Each wheel of a toy robot has its own short axle. Datum: the robot's centre plane, x outward.

From inside out the axle meets:

- a plastic slot 1.6 wide, x 7.0 to 8.7, closed at its inner end;
- a gear with a 1.44 mm bore, x 13.6 to 16.9;
- a plastic slot 2.5 wide, x 17.0 to 18.9;
- a wheel hub with a 1.44 mm bore, x 19.0 to 23.0.

Gear and hub are pressed on from the two ends by hand, and must come to their places without measuring. They drive through the axle. Both slots are open upward, and a cover closes them over the axle.

In rough play the wheel, centred at x 21, takes 10 N upward and 10 N along the table. The gear's teeth press with 17 N, and 70 mN·m passes from hub to gear. The room is dry, but hands are not always. Make 400,000 a year.

Two shoulders can place both pressed parts, so the axle gets a thicker journal between them: 2.4 mm across, from x 16.9 to 19.0. It also runs in the outer slot, with 0.1 mm of play, where the load is highest.

Both ends are 1.5 mm, 0.06 over the bores. Under gear and hub they are knurled, because a smooth press of that size may slip at 70 mN·m; the grip is to be tested. Where the axle turns in the inner slot it stays smooth, so as not to wear the plastic. The overall length is 15.8 mm, which leaves 0.2 at the closed slot. The ends have 0.2 mm chamfers to enter the bores.

If all bending at the gear adds up, it is about 65 N·mm. On 1.5 mm steel that is 65 / 0.33 = 200 MPa, and the torque adds 70 / 0.66 = 106 MPa of shear. Together that is at most 270 MPa, which C10C bears after cold working.

Cold heading suits 400,000 a year. Wire of the journal's size is cut and both ends are extruded thinner, so no metal is turned away. Nickel plating keeps off rust.

CAD program (build123d, mm):

```python
"""Half axle, along z: z = 0 is its inner end, at x 7.2 from the robot's centre plane, and z points outward.

Knurled under the gear and under the hub, which stop on the shoulders of the journal between them; the knurls are not drawn.
"""

import math
from build123d import *

TRACK = 42
HUB_BOSS_L = 4
INNER_X, OUTER_X = 10.3, (17, 18.9)  # OUTER_X: the outer slot; INNER_X: a wall for another shaft, which doesn't shape the axle
END_FLOAT = 0.1
GEAR_ENDS = (INNER_X + END_FLOAT, OUTER_X[0] - END_FLOAT)
AXLE_D, AXLE_X, AXLE_POINT = 1.5, 7.2, 0.2
AXLE_L = TRACK / 2 + HUB_BOSS_L / 2 - AXLE_X
JOURNAL_D, JOURNAL_X = 2.4, (GEAR_ENDS[1], TRACK / 2 - HUB_BOSS_L / 2)  # gear and hub are pressed up to its two shoulders


def tan(degrees):
    return math.tan(math.radians(degrees))


def peg(start, way, d, length, mode=Mode.ADD, draft=0.0):
    """A round peg or hole from start, d across there, that tapers along the way."""
    foot = Plane(start, z_dir=way)
    add(Solid.make_cone(d / 2, d / 2 - length * tan(draft), length, foot) if draft else Solid.make_cylinder(d / 2, length, foot), mode=mode)


def post(at, d, z, mode=Mode.ADD, draft=0.0):
    peg((*at, z[0]), (0, 0, z[1] - z[0]), d, abs(z[1] - z[0]), mode, draft)


with BuildPart() as axle:
    Cylinder(AXLE_D / 2, AXLE_L, align=(Align.CENTER, Align.CENTER, Align.MIN))
    chamfer(axle.edges().filter_by(GeomType.CIRCLE), AXLE_POINT)
    post((0, 0), JOURNAL_D, [x - AXLE_X for x in JOURNAL_X])

result = axle.part
```
